- In a guide robot's elbows and nodding neck, a servo's horn turns a flat link. This part gives the link a second support on the far side of the horn, on the same axis.
- Datum: the link's outer face, on the axis.
- Link: 4 mm thick at the elbows, 2.5 mm at the neck, with a 5.2 mm centre hole. Four M3 screws on a 14 mm circle run through it into the horn. Their heads are 5.7 mm across and 1.65 mm high.
- Bearing: 6 mm bore, 5 mm wide, fixed in a bracket. It lies 6.5 to 11.5 mm from the datum at the elbows, and 8 to 13 mm at the neck.
- Load: up to 200 N across the axis, when a child pulls down with 100 N on the hand of a splayed arm. Swings of 90 degrees.
- One design for all three joints: 300 a year.

Two bearing positions decide the length. The 6 mm journal runs from 6 to 13 mm, so it fills the bearing at the elbows and, but for a 0.4 mm end chamfer, at the neck. It must slide freely in the bore, so that the thickness of the link never loads the bearing endwise. The bore of a 6 mm bearing measures 5.992 to 6.000 mm, so a journal of a full 6.00 mm would stick in it. This one is turned to 5.98 to 5.99 mm, which leaves it 0.002 to 0.02 mm of play.

A flange, 20 mm across and 2 mm thick, is clamped by the horn's own four screws through 3.4 mm holes. A 5 mm spigot, 2 mm long, centres it in the link. Nothing centres it on the horn: with M3 screws in 3.4 mm holes the journal can sit 0.2 mm off the axis, and a swing of 90 degrees would then force it 0.28 mm sideways in the fixed bearing. So before the bracket goes on, the servo turns the link under a dial gauge, and the journal is tapped true within 0.05 mm before the four screws are tightened. Between flange and journal the neck is 8 mm across, which just clears the screw heads.

If the 200 N act 9 mm up, at the middle of the elbow's bearing, the journal's root 3 mm away sees 600 N mm, or 29 MPa.

It is turned from stainless 303 bar, journal first, so journal and flange run true. The holes are then drilled in a jig. Bare stainless needs no coating to upset the fit.

The part in CadQuery (millimetres):

```python
"""Idler pin."""

import cadquery as cq

CLEAR = {3: 3.4, 4: 4.5, 5: 5.5, 6: 6.6}  # clearance holes
F686 = (6, 8.2, 13, 5)
HORN_D = 20
HORN_PITCH = 14

IDLER_JOURNAL = F686[0] - 0.015  # turned to 5.98 to 5.99, so that it floats in its bearing's bore of 5.992 to 6.000
IDLER_OUTSIDE = [(2.2, -2), (2.5, -1.7), (2.5, 0), (HORN_D / 2, 0), (HORN_D / 2, 2), (4, 2), (4, 6), (IDLER_JOURNAL / 2, 6), (IDLER_JOURNAL / 2, 12.6), (IDLER_JOURNAL / 2 - 0.4, 13)]


def make_idler_pin():
    pin = (
        cq.Workplane("XZ")
        .polyline([(0, -2), *IDLER_OUTSIDE, (0, IDLER_OUTSIDE[-1][1])])
        .close()
        .revolve(360, (0, 0), (0, 1))
    )
    horn_holes = (
        cq.Workplane("XY")
        .polarArray(HORN_PITCH / 2, 0, 360, 4)
        .circle(CLEAR[3] / 2)
        .extrude(2)
    )
    return pin.cut(horn_holes)


result = make_idler_pin()
```
